The door of a flush distribution board lies in a moulded frame and must fold back flat onto it, 180 degrees. IP41 when shut.

Datum: middle of the frame at the wall's face, x toward the hinge, z outward.
- Frame: opening 345 x 455, face at z 14, ledge at z 7.25 reaching in to x ±160.7 and y ±215.7, stops at z 7.5 on the free side. On that side a well for the catch, x −172.5 to −159.5 and y ±24, goes down to z 4.25.
- Hinge axis: x 172.1, z 14.75. Frame knuckles, 9 across, start at y ±227.5. Two 4 mm pins enter from them; each grips a length of 14 and then spreads to 5, and must be reachable for pinching. About the axis the frame is notched for the door's barrels, 10 wide from y ±212.5 to ±227.5 and down to z 9.5, and for the pins' tips, 5.5 wide from y ±207 and down to z 12.
- Catch: plate 18 x 40 x 1.6 centred at (−152, 0), front at z 7, with one 2.9 x 8 thread-forming screw. Its spring arm at x −167 rises to z 12.4 and moves 1.2 inward; its nose, 6 wide at y 6, passes the door's edge.

A finger opens it with up to 15 N. 30,000 a year.

Folding flat decides the section. Turned about z 14.75, a face at z 15.5 lands at 14, exactly on the frame, so the door's face is put there.

The door is moulded in ABS V0, 343.5 x 453, which leaves 0.75 and 1 mm of gap. Its edge runs back to z 7.5, lies on the stops and laps the ledge by about 11 mm against drips and probes. At the catch's well it laps the floor as far, but 3.25 mm in front of it; there the 0.75 gap beside the door keeps out a 1 mm wire.

The face is 2.5 thick. Ribs 5 high keep it flat, but at 1.6 thick they are 64% of the face, over the 40 to 60% usual for ABS, and sink marks may show on the front. They must be thinned to 1.4 at the root, 56%, before the mould is made. The mould parts at the hinge's axis.

Each barrel is 14 long with a 4.2 bore. A pocket beyond it, open to the front, gives the pin's barbs room to spring out and be pinched.

For the catch there is a 7 mm boss ending at z 7, walls on three sides that stop the plate turning, and a gap in the edge for the nose. At the root these walls are 1.9 thick, 75% of the face, and the boss's own wall is 2.4, 96%, so they too may leave sink marks on the front. Before the mould is made the walls must be thinned from outside to 1.4 at the root, and a groove 0.75 deep sunk into the back of the face round the boss. A grip 30 long stands 4 mm off the face near the free edge.

The model, in build123d:

```python
"""Door."""

from math import copysign
from build123d import *

WALL = 2
THIN = 1.6
WEB = 0.6
DRAFT, FINE_DRAFT, PLAY = 1, 0.5, 0.25
POST_D = 7
POST_PILOT_D = 2.3
EDGE_R = 0.8
FRAME_W = 403
FRAME_H = 513
FRAME_Z = 14
BORDER = 29
SKIN = 2.5
DOOR_W, DOOR_H, DOOR_BACK_Z, DOOR_Z = 343.5, 453, 7.5, 15.5
DOOR_RIB_X, DOOR_RIB_Y, DOOR_RIB_H, BAND_RIB_PITCH, STUB_RIB_Y = 145, 150, 5, 80, 50
GRIP_L, GRIP_H = 30, 4
KNUCKLE_D = 9
KNUCKLE_L = 12
KNUCKLE_GAP = 0.5
PIN_SEAT_D = 4.2
JOURNAL_D = 5
PIN_TIP = 3
CATCH_X, CATCH_W, CATCH_L = -152, 18, 40
CATCH_Z = 5.4
ARM_H = 7
NOSE_Y = 6
NOSE_L = 6
BAY_W, BAY_H = FRAME_W - 2 * BORDER, FRAME_H - 2 * BORDER
HINGE_X, HINGE_Z = (DOOR_W + BAY_W) / 4, (DOOR_Z + FRAME_Z) / 2
BARREL_L = KNUCKLE_L + WALL
BARRELS = [(HINGE_X, way * ((BAY_H - BARREL_L) / 2 - KNUCKLE_GAP)) for way in (1, -1)]
PIN_ROOM_W, PIN_ROOM_Z = JOURNAL_D + 2 * PLAY, HINGE_Z - JOURNAL_D / 2 - PLAY
PIN_TIPS = [(x, y - copysign(BARREL_L / 2 + PIN_TIP, y)) for x, y in BARRELS]
CUT = Mode.SUBTRACT


def two(x, y=0):
    return [(-x, y), (x, y)]


def four(x, y):
    return two(x, y) + two(x, -y)


def pad(w, h, z0, z1, at=((0, 0),), r=0, mode=Mode.ADD, draft=DRAFT):
    """Blocks, w x h at z0, that narrow by the draft toward z1."""
    with BuildSketch(*[Plane((x, y, z0), (1, 0, 0), (0, 0, z1 - z0)) for x, y in at]) as base:
        RectangleRounded(w, h, r) if r else Rectangle(w, h)
    extrude(base.sketch, abs(z1 - z0), taper=draft, mode=mode)


def peg(d, z0, z1, at, mode=Mode.ADD, draft=FINE_DRAFT):
    """Round bosses or cored holes, d across at z0, that narrow toward z1."""
    with BuildSketch(*[Plane((x, y, z0), (1, 0, 0), (0, 0, z1 - z0)) for x, y in at]) as base:
        Circle(d / 2)
    extrude(base.sketch, abs(z1 - z0), taper=draft, mode=mode)


inside, rib_z = DOOR_Z - SKIN, DOOR_Z - SKIN - DOOR_RIB_H
band, margin = DOOR_H / 2 - 1 - DOOR_RIB_Y, DOOR_W / 2 - THIN - DOOR_RIB_X
with BuildPart() as door:
    pad(DOOR_W, DOOR_H, HINGE_Z, DOOR_Z)
    pad(DOOR_W, DOOR_H, HINGE_Z, DOOR_BACK_Z)
    fillet(door.edges().group_by(Axis.Z)[-1], WEB)
    pad(DOOR_W - 2 * WALL, DOOR_H - 2 * WALL, DOOR_BACK_Z, inside, mode=CUT)
    # Ribs
    pad(DOOR_W - 2 * THIN, THIN, inside, rib_z, [(0, DOOR_RIB_Y), (0, -DOOR_RIB_Y)])
    pad(THIN, 2 * DOOR_RIB_Y, inside, rib_z, two(DOOR_RIB_X))
    pad(THIN, band, inside, rib_z, [p for i in (0.5, 1.5) for p in four(i * BAND_RIB_PITCH, DOOR_RIB_Y + band / 2)])
    pad(margin, THIN, inside, rib_z, [(DOOR_RIB_X + margin / 2, y) for y in (STUB_RIB_Y, -STUB_RIB_Y)])
    # Pocket and boss for the catch, a gap for its nose, and the grip
    pad(CATCH_W + 2 * WALL, CATCH_L + 2 * WALL, inside, CATCH_Z, [(CATCH_X, 0)], WALL)
    pad(CATCH_W + 2 * WALL + 2 * PLAY, CATCH_L + 2 * PLAY, CATCH_Z, inside, [(CATCH_X - WALL, 0)], mode=CUT)
    peg(POST_D, inside, CATCH_Z + THIN, [(CATCH_X, 0)])
    peg(POST_PILOT_D, CATCH_Z + THIN, inside + 1, [(CATCH_X, 0)], CUT)
    pad(3 * WALL, NOSE_L + WALL, DOOR_BACK_Z, CATCH_Z + ARM_H + PLAY, [(-DOOR_W / 2, NOSE_Y)], mode=CUT)
    pad(WALL, GRIP_L, DOOR_Z, DOOR_Z + GRIP_H, [(2 * WALL - DOOR_W / 2, 0)], EDGE_R)
    # Barrels for the pins, each with a pocket behind it where the barbs spring out
    pad(2 * WALL, KNUCKLE_L, inside, inside - SKIN, [(x - PIN_TIP, y) for x, y in PIN_TIPS])
    pad(PIN_ROOM_W, 2 * PIN_TIP, DOOR_Z, PIN_ROOM_Z, PIN_TIPS, mode=CUT, draft=0)
    with Locations([(x, y, HINGE_Z) for x, y in BARRELS]):
        Cylinder(KNUCKLE_D / 2, BARREL_L, rotation=(90, 0, 0))
        Cylinder(PIN_SEAT_D / 2, BARREL_L + WALL, rotation=(90, 0, 0), mode=CUT)

result = door.part
```
